Three leads from the truck's covers (stop button, charge socket, console) must part at plugs before the covers can come off. Please design what holds the three chassis-side sockets.

The sockets are bought: M20 x 1 thread, with a flange and a nut 24 across flats, reaching 24 mm behind the panel. The plugs are 24 across and end 50 mm in front of it. A fitter works from the front, once the front cover is drawn forward; its rear edge is at x = 170.

x runs forward from the back of the body, y to the left of the middle, z up from the floor. A 10 mm steel cheek has its outer face at y = 150. Its front edge slopes from x = 150 at z = 602 to x = 185 at z = 304. A cap closes the space above z = 602. The battery's handle reaches z = 480.

Each plug is pushed home by hand with up to 80 N. Yearly need: 300.

The plugs should face forward and end where fingers reach them. A plate square to the cheek with its front at x = 140 puts their ends at x = 190, past the cover's edge.

The sockets stand in a column, 20 mm out from the cheek, at z = 582, 548 and 514. The 34 pitch leaves 6 mm between the corners of neighbouring nuts. The holes are 20.3.

The plate is 3 mm mild steel, laser-cut, from y = 150 to 189 and from z = 495 up to the cap, so it stays over the battery's handle. Its long edge is welded to the cheek. Pushing a plug with 80 N at 20 mm bends a strip one pitch high to about 31 MPa, so the plate needs no flange. The two free corners are rounded to 10.

The part in FreeCAD (millimetres):

```python
"""Left plug bracket, drawn flat: X is the truck's y less 170, Y is its z, and Z runs forward from the plate's back at x = 137."""

import FreeCAD as App
import Part
from FreeCAD import Vector

TOP = 620
HOUSING_T = 3
CHEEK_Y = 140
CHEEK_T = 10
CAP_T = 15
CAP_TOP = TOP - HOUSING_T
CAP_Z = CAP_TOP - CAP_T
PLUG_Y = 170
PLUG_T = 3
PLUG_HALF = 19
PLUG_D = 20
PLUG_Z = {"right": [582], "left": [582, 548, 514]}  # right stop button; left stop button, charge socket, console


def span(x0, x1, y0, y1, t):
    return Part.makeBox(x1 - x0, y1 - y0, t, Vector(x0, y0, 0))


def holes(d, points, t):
    return [Part.makeCylinder(d / 2, t + 2, Vector(x, y, -1)) for x, y in points]


hand = "left"

flat = span(CHEEK_Y + CHEEK_T - PLUG_Y, PLUG_HALF, PLUG_Z[hand][-1] - PLUG_HALF, CAP_Z, PLUG_T)
corners = [e for e in flat.Edges if e.BoundBox.ZLength > PLUG_T / 2 and e.CenterOfMass.x > PLUG_HALF - 0.01]
flat = flat.makeFillet(10, corners)

result = flat.cut(holes(PLUG_D + 0.3, [(0, z) for z in PLUG_Z[hand]], PLUG_T))
Part.show(result)
```
